The lift cylinder of a trenching tool hangs on a cross pin between two lugs. Something must keep its eye in the middle, one piece on each side.

- Pin: 24.9 mm across, standing still.
- Lugs: inner faces 26 mm either side of the centre, rounded to a 28 mm radius about the pin.
- Cylinder eye: 30 mm wide and 50 mm across, swinging about 31 degrees.
- Only light side load; the pin takes the cylinder's pull.
- Mud and wet. It must go in with the pin, without tools.
- 600 a year.

Between lug and eye there are 26 - 15 = 11 mm. A ring 10.5 mm long leaves half a millimetre on each side, so the eye swings without pinching and still cannot wander.

Nothing here needs a fit. The bore is 26 mm, 1.1 mm over the pin, so tube can be used as it comes, without boring, and the ring still drops into line as the pin is pushed through. Outside it is 35 mm: the 4.5 mm wall gives a broad face against the eye and stays well inside the outlines of eye and lug.

Side load is light, so mild steel tube, sawn to length and painted, is enough. The ends stay square, without chamfers.

CAD program (CadQuery, mm):

```python
"""Anchor sleeve."""

import cadquery as cq

ARM_X = 30
ARM_T = 8
LUG_T = 12

d = 35
bore = 26
length = ARM_X + ARM_T - LUG_T - 15.5

result = cq.Workplane("XY").circle(d / 2).circle(bore / 2).extrude(length)
```
